This part gathers cooled oil from the 23 hollow steel panels of an outdoor transformer radiator, returns it to the tank and helps to carry the panels. We need 6,000 a year.

Positions run horizontally from the gasket face at the tank.
- **Flange:** seat 89.8 mm in diameter, with its shoulder at 4 mm.
- **Panels:** on top, at 92 mm and then every 40 mm, in notches 89.8 mm in diameter. Each mouth is 7.6 mm wide for 37° either side of vertical. Each needs at least 300 mm² of opening.
- **Underside:** a sling lug from 860 to 870 mm, and a 36 mm drain socket at 957 mm, both with 89.1 mm saddles. The drain plug is 21 mm across and reaches up to 3.6 mm past the saddle's crown.
- **Far end:** an 86 mm closing disc at 1,002 mm.
- **Load:** 1,650 N, centred at 522 mm, carried from the flange alone.
- **Oil:** mineral, up to 105 °C, 2 bar and full vacuum.

The seats and saddles call for 88.9 mm tube, which still enters the 89.8 mm seats when 1 % oversize. It is 998 mm long, from flange shoulder to closing disc.

S235 welds readily to the steel panels. At 6,000 headers there are 138,000 slots a year, so I punch them in flat strip, then roll it and weld the seam. The drain hole is drilled afterwards.

Each slot is 7 mm wide, which leaves 0.3 mm on either side within the panel's oil gap. Its end centres lie 66° apart. At the inner wall that opens 7 × 47.7 + 38 = 372 mm², above the 300 mm² asked.

The wall is 3 mm. Bending is worst at the first slot: 1,650 N × 0.43 m = 710 Nm, or about 80 MPa on the cut section, a third of the 235 MPa yield. Pressure adds little: 0.2 × 41.45 / 3 = 2.8 MPa.

The 24 mm drain hole faces straight down, where the last oil collects. It clears the plug by 1.5 mm all round and leaves a 6 mm ring under the socket.

The part in build123d (millimetres):

```python
"""Bottom header. X runs along the tube from the first panel, 92 mm out from the gasket face; +Y is up."""

from math import radians, tan
from build123d import *
from build123d.topology import SkipClean

PANELS = 23
PITCH = 40
BANK = (PANELS - 1) * PITCH
TUBE_D = 88.9
TUBE_WALL = 3
STAND_OFF = 92  # gasket face to the first panel
SHOULDER = 4  # in the flange, for the tube's end
TUBE_FROM, TUBE_TO = SHOULDER - STAND_OFF, BANK + 30
PORT_W, PORT_ARC = 7, 66  # a punched slot into each panel: width, and degrees between the centres of its ends
DRAIN_X = BANK - 15
SOCKET_HOLE = 24


def header(socket_x):
    with BuildPart() as port:
        with BuildSketch(Plane.YZ):
            Polygon((0, 0), *((TUBE_D, side * TUBE_D * tan(radians(PORT_ARC / 2))) for side in (-1, 1)), align=None)
        extrude(amount=PORT_W / 2, both=True)
        with Locations(*(Rot(X=side * PORT_ARC / 2 - 90) * Pos(Z=TUBE_D / 2) for side in (-1, 1))):
            Cylinder(PORT_W / 2, 4 * TUBE_WALL)
    with BuildPart() as tube:
        with BuildSketch(Plane.YZ.offset(TUBE_FROM)):
            Circle(TUBE_D / 2)
            Circle(TUBE_D / 2 - TUBE_WALL, mode=Mode.SUBTRACT)
        extrude(amount=TUBE_TO - TUBE_FROM)
        with Locations((BANK / 2, 0)), GridLocations(PITCH, 0, PANELS, 1):
            add(port.part, mode=Mode.SUBTRACT)
        with BuildSketch(Plane.XZ), Locations((socket_x, 0)):
            Circle(SOCKET_HOLE / 2)
        extrude(amount=TUBE_D, mode=Mode.SUBTRACT)
        split(bisect_by=Plane.ZX.offset(TUBE_D / 2 - 2 * TUBE_WALL), keep=Keep.BOTH)
    with SkipClean():  # the ported band of the wall keeps faces of its own
        return Solid.fuse(*tube.solids())


result = header(DRAIN_X)
```
